The sprung drive unit of a pallet truck slides on two upright 30 mm posts, and each post needs a seat on the chassis floor. The floor plate is 10 mm thick; an upright wall stands 40 mm from the post's axis. An M16 screw from under the floor pulls the post down. The drive unit's guide sleeve, 45 mm across, normally ends 18 mm above the floor plate, and when the truck is hoisted the seat must catch it after a fall of 4 mm, with about 0.8 kN. In use the spring pulls the post up with 3.1 kN, and braking bends it at the seat with 213 N·m. Both posts must stand parallel so that the sleeves slide freely. 400 a year.

The sleeve's fall fixes the seat's top at 14 mm above the floor plate. I cut the block by laser from 15 mm S355 plate, weld it to floor and wall, and face its top after welding, down to the 14 mm drawn. Facing matters most here: welding tilts a seat, and two posts that lean apart would jam the slide.

It measures 72 x 64 mm. One side lies flat against the wall for its weld, and the two free corners are rounded to 20 mm. Around the post it reaches 32 mm, so the 45 mm sleeve lands fully on it.

The 17.5 mm hole passes the M16 screw with play, since the sleeves line the posts up before tightening. Braking tries to tip the post over the edge of its 28 mm end face: 213/0.014 = 15 kN in the screw, plus 3 kN from the spring, well within an M16's preload.

The part in build123d (millimetres):

```python
"""Carrier rest."""

from functools import cache
from build123d import *

CUT = Mode.SUBTRACT
CLEAR = {3: 3.4, 4: 4.5, 5: 5.5, 6: 6.6, 8: 9, 10: 11, 12: 13.5, 16: 17.5}  # ISO 273, medium
PLATE = 10
WEB_X = 210
REST_H = 14
REST_R = 32
SPRING_X = 165
POST_THREAD = 16


def outline(*corners):
    """A face through corners (u, v), or (u, v, radius) where the corner is rounded."""
    with BuildSketch() as face:
        turning = sum(a[0] * b[1] - b[0] * a[1] for a, b in zip(corners, corners[1:] + corners[:1]))
        Polygon(*[corner[:2] for corner in (corners if turning > 0 else corners[::-1])], align=None)
        for u, v, *radius in corners:
            if radius and radius[0]:
                fillet(face.vertices().sort_by_distance((u, v, 0))[0], radius[0])
    return face.sketch


def holes(diameter, *centres):
    """Round holes in the open sketch."""
    with Locations(*centres):
        Circle(diameter / 2, mode=CUT)


@cache
def make_carrier_rest(stock=0):
    """Seat of a spring post, welded to floor and wall; it catches the guide sleeve when the truck is hoisted.

    Drawn as faced; stock is the extra height of the blank, which facing takes off."""
    web = WEB_X - PLATE / 2 - SPRING_X
    with BuildPart() as rest:
        with BuildSketch():
            add(outline((-REST_R, -REST_R, 20), (web, -REST_R), (web, REST_R), (-REST_R, REST_R, 20)))
            holes(CLEAR[POST_THREAD], (0, 0))
        extrude(amount=REST_H + stock)
    return rest.part


result = make_carrier_rest()
```
